A sunroof selector tells its setting by resistance. This part turns with a rotor and joins a common ring on a fixed circuit board to one of ten pads.

Datum: shaft axis, x and y turning with the rotor.
- Rotor: flat back face 2.2 mm from the board, with 2 mm studs at (−3, −7.4) and (5, −7.4). A hub of 4.6 mm radius stands between rotor and board.
- Common ring: contact near radius 8.3 mm.
- Pads: contact near radius 11.7 mm, 26° from the x axis, one every 22.5°.
- It sweeps 202.5° in both directions and must stay inside a 16 mm radius.
- Only signal current flows, so contact must survive dust, vibration and dew under a car's roof.
- Drag should be slight beside a detent of 20 mN m.

Volume: 60,000 a year.

Weak signals need clean, sure contact, so each track gets two fingers: if one lifts on a speck, the other still touches. The part is phosphor bronze strip, 0.3 mm thick, made in a progressive die and silver plated where it slides.

A plate 18.8 × 5.2 mm sits on the rotor's two studs, clear of the hub. From it, four fingers 0.6 mm wide reach across beside the shaft. They slope 12.5° toward the board over 9 mm, and their tips bend back by 45°, so they ride over pad edges in both directions.

The fingers are bent 3° further than they sit, and the board pushes them back by about 0.55 mm. With 9.9 mm free, stiffness is 110,000 × 0.6 × 0.3³ / (4 × 9.9³) = 0.46 N/mm, or 0.25 N a finger. Four such forces at about 10 mm radius drag with only a few mN m.

The part in FreeCAD (millimetres):

```python
"""Wiper. One pair of fingers runs on the board's common ring, the other on its ten pads.

The fingers are drawn as they sit on the board. Their root bend is made 15.5°, not the 12.5° drawn.
"""

import math

import FreeCAD as App
import Part
from FreeCAD import Vector

STUD_HOLE = 2.2
WIPER_T = 0.3
WIPER_TAB = [(-12.5, 0.6, 9), (45, 0.6, 1.2)]  # bend angle, inner radius, straight length
WIPER_XS = (-6.5, 10.5)
WIPER_ROOT = -4
WIPER_STUDS, WIPER_W = [(-3, -7.4), (5, -7.4)], 0.6
WIPER_TABS = [(x + s * WIPER_W, WIPER_ROOT) for x in WIPER_XS for s in (-1, 1)]


def wiper_flat():
    x0, x1 = WIPER_XS[0] - 1.5 * WIPER_W, WIPER_XS[1] + 1.5 * WIPER_W
    y0, y1 = WIPER_STUDS[0][1] - 5.2 / 2, WIPER_STUDS[0][1] + 5.2 / 2
    chamfer = 1.5
    outline = Part.makePolygon([
        Vector(x0 + chamfer, y0, 0),
        Vector(x1 - chamfer, y0, 0),
        Vector(x1, y0 + chamfer, 0),
        Vector(x1, y1, 0),
        Vector(x0, y1, 0),
        Vector(x0, y0 + chamfer, 0),
        Vector(x0 + chamfer, y0, 0),
    ])
    plate = Part.Face(outline).extrude(Vector(0, 0, WIPER_T))
    roots = [
        Part.makeBox(WIPER_W, 2, WIPER_T, Vector(x - WIPER_W / 2, y - 2, 0))
        for x, y in WIPER_TABS
    ]
    holes = [Part.makeCylinder(STUD_HOLE / 2, WIPER_T, Vector(x, y, 0)) for x, y in WIPER_STUDS]
    return plate.multiFuse(roots).cut(holes)


def finger_side(offset):
    """Points along one side of a finger: the start, then each bend's middle, its end and the straight's end"""
    x, y, heading = 0, 0, 0
    points = [(0, offset)]
    for angle, radius, length in WIPER_TAB:
        r = math.copysign(radius + WIPER_T / 2, angle)
        cx, cy = x - r * math.sin(heading), y + r * math.cos(heading)
        middle = heading + math.radians(angle) / 2
        heading += math.radians(angle)
        for a in (middle, heading):
            points.append((cx + (r - offset) * math.sin(a), cy - (r - offset) * math.cos(a)))
        dx, dy = length * math.cos(heading), length * math.sin(heading)
        points.append((points[-1][0] + dx, points[-1][1] + dy))
        x, y = cx + r * math.sin(heading) + dx, cy - r * math.cos(heading) + dy
    return points


def wiper_finger(x, y):
    upper, lower = [
        [Vector(x - WIPER_W / 2, y + u, WIPER_T / 2 + v) for u, v in finger_side(offset)]
        for offset in (WIPER_T / 2, -WIPER_T / 2)
    ]
    profile = []
    for i in range(1, len(upper), 3):
        profile.append(Part.Arc(upper[i - 1], upper[i], upper[i + 1]))
        profile.append(Part.LineSegment(upper[i + 1], upper[i + 2]))
    profile.append(Part.LineSegment(upper[-1], lower[-1]))
    for i in range(len(lower) - 3, 0, -3):
        profile.append(Part.LineSegment(lower[i + 2], lower[i + 1]))
        profile.append(Part.Arc(lower[i + 1], lower[i], lower[i - 1]))
    profile.append(Part.LineSegment(lower[0], upper[0]))
    wire = Part.Wire([curve.toShape() for curve in profile])
    return Part.Face(wire).extrude(Vector(WIPER_W, 0, 0))


result = wiper_flat().multiFuse([wiper_finger(x, y) for x, y in WIPER_TABS]).removeSplitter()
Part.show(result)
```
